Under a 40 mm steel carriage plate hangs a gearbox whose pinion runs in a rack. Its flange is 16 mm thick, lies against the plate's underside and can slide 0.7 mm each way, toward the rack or from it. A fitter needs a fixed point behind the flange from which he can push it finely into mesh and hold it there until the flange is clamped. In service the teeth push back with up to 5.4 kN. The flange's rear edge is straight and 176 mm long, with at least 60 mm free behind it. One per machine, 30 a year.

A screw in a fixed block does this. An M8 moves 1.25 mm per turn, so the whole 1.4 mm from end to end is about 1.1 turns, fine enough to feel the backlash. If the tooth force ever reached it, 5.4 kN would be 148 N/mm² in the thread.

The block is 20 mm square bar, 70 mm long. Its thread runs right through, 10 mm below the plate, so the screw's tip lands wholly on the 16 mm edge of the flange. Two 9 mm holes, 44 mm apart, take the screws that hold the block up. The push sits as far below the plate as those screws sit from the block's rear edge, so each sees only 2.7 kN from tipping.

Sawing, three holes and paint finish it.

The part in build123d (millimetres):

```python
"""Mesh block."""

import math
from collections import namedtuple
from build123d import *

PITCH = {3: 0.5, 4: 0.7, 5: 0.8, 6: 1, 8: 1.25, 10: 1.5, 12: 1.75, 16: 2, 20: 2.5, 24: 3}
CLEARANCE = {3: 3.4, 4: 4.5, 5: 5.5, 6: 6.6, 8: 9, 10: 11, 12: 13.5, 16: 17.5, 24: 26}
LEAD_IN = 0.5
DRILL_POINT = 118
MESH_BLOCK = (70, 20, 20)
WAYS = {"+X": (1, 0, 0), "-X": (-1, 0, 0), "+Y": (0, 1, 0), "-Y": (0, -1, 0), "+Z": (0, 0, 1), "-Z": (0, 0, -1)}
Holes = namedtuple("Holes", "way points d depth kind blind pitch", defaults=(None, False, None))
Seat = namedtuple("Seat", "way points d height bore boss mouth", defaults=(0, 0, 0))
Groove = namedtuple("Groove", "way points d width land")
Flat = namedtuple("Flat", "way points along length width height corner")


def facing(way, at=(0, 0, 0)):
    """A way is one of the six names, or a radial direction."""
    return Plane(origin=at, z_dir=WAYS.get(way, way), x_dir=(0, 0, 1) if way not in WAYS else (0, 1, 0) if "X" in way else (1, 0, 0))


def row(count, pitch):
    return [(k - (count - 1) / 2) * pitch for k in range(count)]


def shifted(points, way, by):
    return [tuple(Vector(p) + Vector(WAYS.get(way, way)) * by) for p in points]


def passing(tapped, grip):
    """Clearance holes in the piece that lies on these tapped holes."""
    return Holes(tapped.way, shifted(tapped.points, tapped.way, grip), CLEARANCE[tapped.d], grip)


def pitch_of(holes):
    return holes.pitch or PITCH.get(holes.d, 0)


def drill_size(holes):
    return {"tap": round(holes.d - pitch_of(holes) + 0.01, 1), "ream": holes.d - 0.3, None: holes.d}[holes.kind]


def drill_depth(holes):
    """To the end of the full diameter."""
    return holes.depth + (2 * pitch_of(holes) if holes.kind == "tap" else 0)


def point_length(d):
    return d / 2 / math.tan(math.radians(DRILL_POINT / 2))


def turned(profile, on=Plane.XY):
    """A solid of revolution from (radius, height) corners; a third number rounds that corner."""
    return on * Solid.revolve(Plane.XZ * outline(profile), 360, Axis.Z)


def outline(points):
    face = Face(Wire.make_polygon([(p[0], p[1], 0) for p in points]))
    for p in points:
        if len(p) > 2:
            face = face.fillet_2d(p[2], [min(face.vertices(), key=lambda v: math.hypot(v.X - p[0], v.Y - p[1]))])
    return face


def prism(points, z0, z1, on=Plane.XY):
    return on * Solid.extrude(Pos(0, 0, z0) * outline(points), (0, 0, z1 - z0))


def oblong(w, h, r, x=0, y=0):
    return [(x + a * w / 2, y + b * h / 2, r) for a, b in ((-1, -1), (1, -1), (1, 1), (-1, 1))]


def remove(*solids):
    add(list(solids), mode=Mode.SUBTRACT)


def machine(*features):
    """Cuts holes, seats and flats from the part that is being built."""
    cutters = []
    for f in features:
        if isinstance(f, Flat):
            places = [Plane(origin=p, z_dir=WAYS[f.way], x_dir=WAYS[f.along]) for p in f.points]
            cutters += [prism(oblong(f.length, f.width, min(f.corner, f.width / 2 - 0.001)), 0, f.height, on) for on in places]
            continue
        if isinstance(f, Groove):
            clear = f.land / 2 + math.copysign(0.1, f.land - f.d)
            profile = [(f.d / 2, 0), (clear, 0), (clear, f.width), (f.d / 2, f.width)]
        elif isinstance(f, Seat):
            wall = lambda r, lead: [(r, 0), (r, f.mouth - LEAD_IN), (r + lead, f.mouth)] + [(r + lead, f.height)] * (f.height > f.mouth) if f.mouth and lead else [(r, 0), (r, f.height)]
            profile = wall(f.d / 2, 0 if f.boss else LEAD_IN) + wall(f.boss / 2, -LEAD_IN if f.boss else 0)[::-1]
        else:
            r, deep = drill_size(f) / 2, drill_depth(f)
            mouth = [(f.d / 2 + LEAD_IN, 0), (f.d / 2, -LEAD_IN)] if f.kind == "ream" else [(f.d / 2, 0)]
            tip = [(r, -f.depth)] * bool(f.kind) + [(r, -deep)] * (f.kind == "tap") + [(0, -deep - point_length(2 * r))]
            profile = [(0, 0), *mouth, (f.d / 2, -f.depth), *(tip if f.blind else [(0, -f.depth)])]
        cutter = turned(profile)
        cutters += [facing(f.way, p) * cutter for p in f.points]
    if cutters:
        remove(*cutters)


MESH_BLOCK_SEAT = Holes("-Z", [(x, 0, 0) for x in row(2, 44)], 8, 18, "tap", True)
MESH_BLOCK_HOLES = [Holes("+Y", [(0, MESH_BLOCK[1] / 2, -MESH_BLOCK[2] / 2)], 8, MESH_BLOCK[1], "tap"), passing(MESH_BLOCK_SEAT, MESH_BLOCK[2])]

with BuildPart() as part:
    Box(*MESH_BLOCK, align=(Align.CENTER, Align.CENTER, Align.MAX))
    machine(*MESH_BLOCK_HOLES)

result = part.part
```
